Wanted: the ring that holds a robot joint's main bearing, 1,500 a year. z = 0 is the joint's output seam; z runs into the joint.

The crossed roller bearing's outer ring is Ø70 × 10 and lies from z = 3 to 13. Behind it the gear housing presses on the ring with a pilot Ø69.97, z = 13 to 16, and has a flat face at z = 16. All of it slides into a bore of Ø85. Sixteen M3 socket screws on Ø79, the first at 11.25°, enter from the seam side. Twelve go on through the gear housing into the arm's casting; every fourth only holds the unit together before that.

A felt ring, 3 mm thick, must seat at z = 2.7 round a Ø79 nose, over the screw heads. Inside, a Ø53 neck and the bearing's Ø56.5 inner ring turn; a Ø72 flange turns just below z = 0. The bearing passes on a tilting moment of up to 113 N m.

The cup has one job: to clamp the outer ring hard. It is turned from 7075, because the walls beside the screws are thin: 1.5 mm between the bearing seat and the head recesses.

The seat is Ø70, with a lip 2.5 mm thick and Ø61 inside, clear of the turning parts. The cup ends at z = 15.75, 0.25 mm short of the gear housing, so the screws' force goes through the bearing ring and not past it.

Head recesses end at z = 5.7, which puts the 3 mm heads level with the felt's seat at 2.7. The Ø79 nose ends at the middle of these recesses. The body is Ø84.7 and slides into the bore with 0.15 mm a side; the pilot does the centring.

Tilt loads the worst of the twelve long screws with 2 × 113 / (12 × 0.0395) = 480 N, well within an M3's preload.

CAD program (build123d, mm):

```python
"""Bearing cup 20."""

import math
from collections import namedtuple
from build123d import *

CLAMP_GAP = 0.25
FELT_SQUEEZE = 0.3
EDGE = 0.3
CLEARANCE = {2.5: 2.9, 3: 3.4, 4: 4.5, 5: 5.5, 6: 6.6}
REAM_STOCK, REAM_RUN = 0.2, 0.6  # a reamed hole is drilled smaller and deeper by these
CAP_HEIGHT = 7
BAND_THICKNESS = 1
BEARING_Z, BEARING_WIDTH = 3, 10
BEARING_END = BEARING_Z + BEARING_WIDTH
NUT_HEIGHT = 3
GAP_SEAL_THICKNESS = 3
FELT_SEAT_Z = GAP_SEAL_THICKNESS - FELT_SQUEEZE
CUP_NOSE_Z, CUP_STEP_Z, CUP_END = 0.5, FELT_SEAT_Z + 3, 16
FLEX_Z = BEARING_END + NUT_HEIGHT
THIN_WIDTH = 4
PRELOAD_HEIGHT = 1
GLAND_DEPTH, GLAND_WIDTH = 0.75, 1.5  # of the gear's O-rings, in cords
ADAPTER_THICKNESS = 5.5
MOTOR_WALL = 1.5
COVER_PILOT = 1.5
COVER_LIP = 1.2
COVER_THICKNESS = 5
RETAINER_Z = COVER_LIP + THIN_WIDTH
BRAKE_ROOM = 10
PILLAR_HEIGHT = 6
TALL_PILLAR = 7
READER_THICKNESS = 1
DISC_THICKNESS = 1
DISC_GAP = 1.4
ENCODER_COLLAR_HEIGHT = 4.4
DISC_SEAT = COVER_THICKNESS + PILLAR_HEIGHT - DISC_GAP - DISC_THICKNESS - RETAINER_Z  # above the rear bearing


class JointSize:
    """The sizes of one joint module and its housing."""

    def __init__(self, **sizes):
        vars(self).update(sizes)
        self.end = self.length - CAP_HEIGHT
        self.branch = self.radius - 1
        self.rebate = self.branch - BAND_THICKNESS
        self.spigot = self.branch - self.tube_wall
        self.spigot_bore = self.spigot - self.wall - 1
        self.skirt = self.radius - 2.5
        self.bolt_circle = self.nose = self.radius - 5.5
        self.throat = self.radius - 8.25
        self.o_ring = 2 * self.throat + 0.5
        self.socket = self.radius - 9
        self.dowel_at = self.socket - 3.5
        self.passage = self.socket - 7
        self.relief = self.rollers + 2
        self.nut = self.rollers - 2.5
        self.cup_room = self.teeth + 1
        self.barrel = self.spline + 1.5
        self.spline_z = FLEX_Z + self.cup_length
        self.motor_z = self.spline_z + self.spline_width
        self.spline_pilot = self.spline_width / 2 - 0.5
        self.adapter_end = self.motor_z + ADAPTER_THICKNESS
        self.shaft_z = self.motor_z - 1.8
        self.seal_z = self.motor_z + 0.7
        self.gland, self.gland_width = GLAND_DEPTH * self.cord, GLAND_WIDTH * self.cord
        self.bearing_ring = self.relief + 0.5
        self.nose_ring = self.motor_nose - 0.9
        self.nose_ring_z = self.seal_z + 2.3
        self.preload_z = self.seal_z + THIN_WIDTH + 1
        self.front_z = self.preload_z + PRELOAD_HEIGHT
        self.collar_z = self.front_z + THIN_WIDTH
        self.stack_z = self.motor_z + 12.5
        self.rotor_z = self.stack_z - 0.5
        self.winding_floor = self.stack_z - self.overhang - 1
        self.front_boss = self.front_bore + 1.5
        self.web = self.front_bore - 1.5
        self.hub_z = self.stack_z + self.stack + 0.5
        self.lead_z = self.hub_z + 1.7
        self.cover_z = self.hub_z + BRAKE_ROOM
        self.rear_z = self.cover_z + COVER_LIP
        self.retainer_z = self.cover_z + RETAINER_Z
        self.shaft_end = self.retainer_z + DISC_SEAT - 0.2
        self.motor_end = self.cover_z + COVER_PILOT
        self.deck = self.cover_z + COVER_THICKNESS
        self.motor_wall = self.stator + MOTOR_WALL
        self.motor_circle = self.stator + 3.25
        self.motor_flange = self.stator + 6.25
        self.post_at = self.stator - 2.5
        self.reader_z = self.deck + PILLAR_HEIGHT
        self.disc_z = self.reader_z + READER_THICKNESS + DISC_GAP
        self.tube_end = self.disc_z + ENCODER_COLLAR_HEIGHT - 0.2
        self.board_z = self.reader_z + READER_THICKNESS + TALL_PILLAR
        self.tube_seat = self.tube - 0.5
        self.tube_bore = self.tube - 1.5
        self.tube_seal = self.tube + 2
        self.boss_bore = self.tube + 1


ARM = JointSize(
    name="20", radius=45, length=118, branch_z=60, branch_x=55, wall=4, tube_wall=3, module_holes=16, link_screws=24, link_pins=(90, 150, 210, 270, 330, 15),
    journal=22.5, rollers=28.5, seat=35, cord=1, spline_ring=27, motor_nose=26.4, grease="16 g of SK-1A",
    teeth=25.4, spline=35, spline_width=7.5, spline_circle=31, spline_screws=16, spline_screw_length=16,
    cup_length=21.3, boss=16, boss_thickness=4.3, boss_circle=12, boss_screws=8, boss_thread=5, boss_screw_length=14, pin_circle=13.5,
    stator=30, stator_bore=21.5, stack=16, overhang=4.5, rotor_bore=16.5, motor_screw_length=40, motor_screw_sunk=COVER_THICKNESS - COVER_PILOT,
    front_seat=15, front_bore=18.5, cam_circle=11.75, tube=7, ratio=120, rated=52, peak=113, amps=6.5)
Holes = namedtuple("Holes", "name r angles z way d depth thread thread_depth bore bore_depth sink ream", defaults=(0, 0, 0, 0, 0, False))


def spaced(count, first=0):
    return [first + 360 * k / count for k in range(count)]


def mouths(holes, sunk=0):
    """Where each hole begins, with z pointing out of it."""
    out = {1: Rot(180, 0, 0), -1: Rot(0, 0, 0), 0: Rot(0, 90, 0)}[holes.way]
    return [Rot(0, 0, angle) * Pos(holes.r, 0, holes.z) * out * Pos(0, 0, -sunk) for angle in holes.angles]


DOWN = (Align.CENTER, Align.CENTER, Align.MAX)


def drill(*patterns, at=Location()):
    for holes in patterns:
        above = 0 if holes.way else 0.1
        with Locations([at * mouth for mouth in mouths(holes, -above)]):
            for diameter, depth in ((holes.d, holes.depth), (holes.thread, holes.thread_depth), (holes.bore, holes.bore_depth), (holes.ream * round(holes.d - REAM_STOCK, 1), holes.depth + REAM_RUN)):
                if diameter:
                    Cylinder(diameter / 2, depth + above, align=DOWN, mode=Mode.SUBTRACT)
            if holes.sink:
                Cone(0, holes.sink / 2 + above, holes.sink / 2 + above, align=DOWN, mode=Mode.SUBTRACT)


def corners(profile):
    """A closed profile of (r, z), (r, z, chamfer) or (r, z, -round) as (r, z, radius of the arc that ends there)."""
    points = []
    for before, here, after in zip(profile[-1:] + profile[:-1], profile, profile[1:] + profile[:1]):
        if len(here) == 2:
            points.append((*here, 0))
            continue
        for other, arc in ((before, 0), (after, max(-here[2], 0))):
            share = abs(here[2]) / math.dist(other[:2], here[:2])
            points.append((here[0] + (other[0] - here[0]) * share, here[1] + (other[1] - here[1]) * share, arc))
    return points


def half_section(profile):
    points = corners(profile)
    with BuildSketch(Plane.XZ) as sketch:
        with BuildLine():
            for a, b in zip(points, points[1:] + points[:1]):
                RadiusArc(a[:2], b[:2], -b[2]) if b[2] else Line(a[:2], b[:2])
        make_face()
    return sketch.sketch


def module_angles(j, long):
    """Every fourth screw is short and holds the module together; the others go on into the housing."""
    return [angle for k, angle in enumerate(spaced(j.module_holes, 180 / j.module_holes)) if (k % 4 != 1) == long]


def bearing_cup_profile(j):
    """It stops short of the gear housing, so that its screws clamp the bearing's outer ring."""
    rim, ledge, end = j.skirt - 0.15, j.bolt_circle + 2, CUP_END - CLAMP_GAP
    return [(j.relief, CUP_NOSE_Z, EDGE), (j.nose, CUP_NOSE_Z, EDGE), (j.nose, FELT_SEAT_Z), (ledge, FELT_SEAT_Z), (ledge, CUP_STEP_Z), (rim, CUP_STEP_Z, EDGE), (rim, end, EDGE),
            (j.seat, end, EDGE), (j.seat, BEARING_Z), (j.relief, BEARING_Z)]


def bearing_cup_holes(j):
    return [Holes(name, j.bolt_circle, module_angles(j, long), CUP_NOSE_Z, 1, CLEARANCE[3], CUP_END, bore=6, bore_depth=CUP_STEP_Z - CUP_NOSE_Z)
            for name, long in (("module screws", True), ("keeper screws", False))]


j = ARM

with BuildPart() as cup:
    revolve(half_section(bearing_cup_profile(j)), Axis.Z)
    drill(*bearing_cup_holes(j))

result = cup.part
```
